Inside a sealed vacuum interrupter for 12 kV, two discs of one size face each other on one axis, meet at 0.9 m/s, press together with 3.1 kN and part by 9 mm to break up to 31.5 kA; this is one of them, and the arc must not be allowed to stand in one place on it. Each disc sits on the end of a copper stem, Ø35 mm on the fixed side and Ø28 mm on the moving side, that has a spigot Ø20 × 4 mm, and it needs at least 4 mm of clearance all round inside a metal shield of Ø62 mm bore. The whole stack is joined in a vacuum furnace and never opened again, and 3,600 discs a year are required.

The face must survive an arc without welding, which calls for copper-chromium. The disc is Ø52 × 12 mm and leaves 5 mm to the shield. Four slots, 3 mm wide, start 14.5 mm from the axis and run square to that radius out to the rim. They force the current into a bent path, whose field drives the arc round the edge. Between two identical discs it wouldn't: face to face, their slots run out opposite ways round the axis, so the two fields would push the arc against each other and it could stand still. So the moving stem's disc is the mirror image of the fixed stem's, with its slots running out the other way: 1,800 a year of each hand. Laid face to face before brazing, a right pair lines up slot over slot; two of one hand don't.

The slots go straight through, so the press forms them with the blank before sintering. One die serves both hands, since the mirror image is pressed the other way up, with punches of its own. A recess 2 mm deep in the middle, Ø22 mm at the face, moves the touching area outward to where the arc can run. The rim is rounded to 3 mm.

On the back, a socket Ø20.1 × 4.5 mm gives a 0.05 mm brazing gap round the spigot and 0.5 mm beyond its end, so the disc seats on the stem's shoulder. The fixed stem's shoulder reaches 17.5 mm from the axis, past the slots' outer sides at 16 mm. On a flat back, current would bypass the first 7 mm of each slot and the bent path would be shorter there, so the back is relieved by 1 mm outside Ø28 mm. The seat that is left ends 14 mm from the axis, 2 mm short of those sides. Seat and socket are ground for that joint. The program draws the fixed stem's disc, and with `mirrored` set to True the moving stem's.

CAD program (FreeCAD, mm):

```python
"""Arcing contact. The slots bend the current, whose field drives the arc round the rim if the facing disc is the mirror image."""

import FreeCAD as App
import Part
from FreeCAD import Vector
from math import acos, cos, degrees, radians, sin

STEM_SPIGOT = (20, 4)
ARC_D = 52
ARC_T = 12
ARC_RECESS = (18, 2)
ARC_PETALS = 4
ARC_SLOT = (3, 14.5)
ARC_SEAT = (28, 1)  # the back is relieved outside this diameter, by this depth
BRAZE_GAP = 0.05

ORIGIN = Vector(0, 0, 0)
AXIS = Vector(0, 0, 1)

stock = 0
mirrored = False  # True for the moving stem's disc, whose slots run out the other way

(spigot, reach), (recess, deep), (wide, offset), (seat, relief) = STEM_SPIGOT, ARC_RECESS, ARC_SLOT, ARC_SEAT
socket = spigot / 2 + BRAZE_GAP - stock
rim = ARC_D / 2
rounding = 3

# Half section, from the top of the rim's rounding round to its foot
section = Part.makePolygon([
    Vector(rim - rounding, 0, ARC_T),
    Vector(recess / 2 + deep, 0, ARC_T),
    Vector(recess / 2, 0, ARC_T - deep),
    Vector(0, 0, ARC_T - deep),
    Vector(0, 0, reach + 0.5),
    Vector(socket, 0, reach + 0.5),
    Vector(socket, 0, -stock),
    Vector(seat / 2, 0, -stock),
    Vector(seat / 2, 0, relief),  # keeps the fixed stem's shoulder from bridging the slots
    Vector(rim, 0, relief),
    Vector(rim, 0, ARC_T - rounding),
])
crown = Vector(rim - rounding + rounding * cos(radians(45)), 0,
               ARC_T - rounding + rounding * sin(radians(45)))
corner = Part.Arc(Vector(rim, 0, ARC_T - rounding), crown, Vector(rim - rounding, 0, ARC_T))
profile = Part.Face(Part.Wire(section.Edges + [corner.toShape()]))

# Start the revolution inside a slot, so that no seam is left on the rim
start = degrees(acos(offset / (rim - rounding / 2)))
contact = profile.revolve(ORIGIN, AXIS, 360).rotated(ORIGIN, AXIS, start)

# A slot with a round inner end, open at the rim
z = -1
left, right = offset - wide / 2, offset + wide / 2
sides = Part.makePolygon([Vector(left, 0, z), Vector(left, rim, z),
                          Vector(right, rim, z), Vector(right, 0, z)])
end = Part.Arc(Vector(right, 0, z), Vector(offset, -wide / 2, z), Vector(left, 0, z))
slot = Part.Face(Part.Wire(sides.Edges + [end.toShape()])).extrude(Vector(0, 0, ARC_T + 2))

for i in range(ARC_PETALS):
    contact = contact.cut(slot.rotated(ORIGIN, AXIS, i * 360 / ARC_PETALS))

if mirrored:
    contact = contact.mirror(ORIGIN, Vector(0, 1, 0))

result = contact
Part.show(result)
```
